In the waist drive of a robot, a ball bearing is pressed onto a rotating 120 mm journal above a gear, and something must stop it at the right height. From the gear's upper face, the bearing's inner ring has to come to rest at 18 mm; the ring measures 120 mm inside and about 130 mm outside at its face. Screw heads stand on the gear, and their inner edges lie on a 133 mm circle. The pressing force reaches 2.7 kN, after which the piece turns with the gear at up to 810 rpm in gear oil; 400 are needed a year.

This is a plain ring that takes one axial push and then goes round with its neighbours. I turn it from C45, which needs no coating in oil.

The length is the 18 mm that the bearing's height asks for. The bore is 120.2 mm, so the ring drops over the journal by hand and only the bearing is a press fit.

Outside I stop at 128 mm. That keeps the ring under the bearing's inner ring alone, so the force never reaches the balls, and it clears the screw heads by 2.5 mm. All four edges have 0.5 mm chamfers, which leave a flat about 2.9 mm wide. The press then loads it with 2,700 / 1,130 = 2.4 MPa, far below what marks the steel.

CAD program (build123d, mm):

```python
"""Gear spacer."""

from build123d import *

LEAD_IN = 1
GEAR_BORE = 120
GEAR_SPACER = (GEAR_BORE + 0.2, 128, 18)  # the gear bearing's inner ring is pressed onto the input's k5 journal down to this ring
FLIP = Rot(180, 0, 0)


def turned(*steps, lead=0.5):
    """A solid of steps (diameter, from, to) along z, with every outer corner chamfered."""
    points = [(0, steps[0][1])]
    for k, (d, z0, z1) in enumerate(steps):
        before, after = steps[k - 1][0] if k else 0, steps[k + 1][0] if k + 1 < len(steps) else 0
        points += [(d / 2 - lead, z0), (d / 2, z0 + lead)] if lead and d - before > 2 * lead else [(d / 2, z0)]
        points += [(d / 2, z1 - lead), (d / 2 - lead, z1)] if lead and d - after > 2 * lead else [(d / 2, z1)]
    return spun(*points, (0, steps[-1][2]))


def spun(*points):
    """The polygon of (radius, z) revolved about z."""
    return Solid.revolve(Face(Wire.make_polygon([(r, 0, z) for r, z in points])), 360, Axis.Z)


def bore(*steps, lead=LEAD_IN, above=0):
    """Cuts a stepped bore of (diameter, depth) down from each location, with a lead-in at its mouth."""
    r = steps[0][0] / 2
    points, top = [(0, above), *([(r + lead, above)] if above else []), *([(r + lead, 0)] if lead else [])], lead
    for d, depth in steps:
        points, top = points + [(d / 2, -top), (d / 2, -depth)], depth
    add(spun(*points, (0, -top)), mode=Mode.SUBTRACT)


inside, outside, high = GEAR_SPACER
with BuildPart() as spacer:
    add(turned((outside, 0, high)))
    with Locations(FLIP, (0, 0, high)):
        bore((inside, high), lead=0.5)

result = spacer.part
```
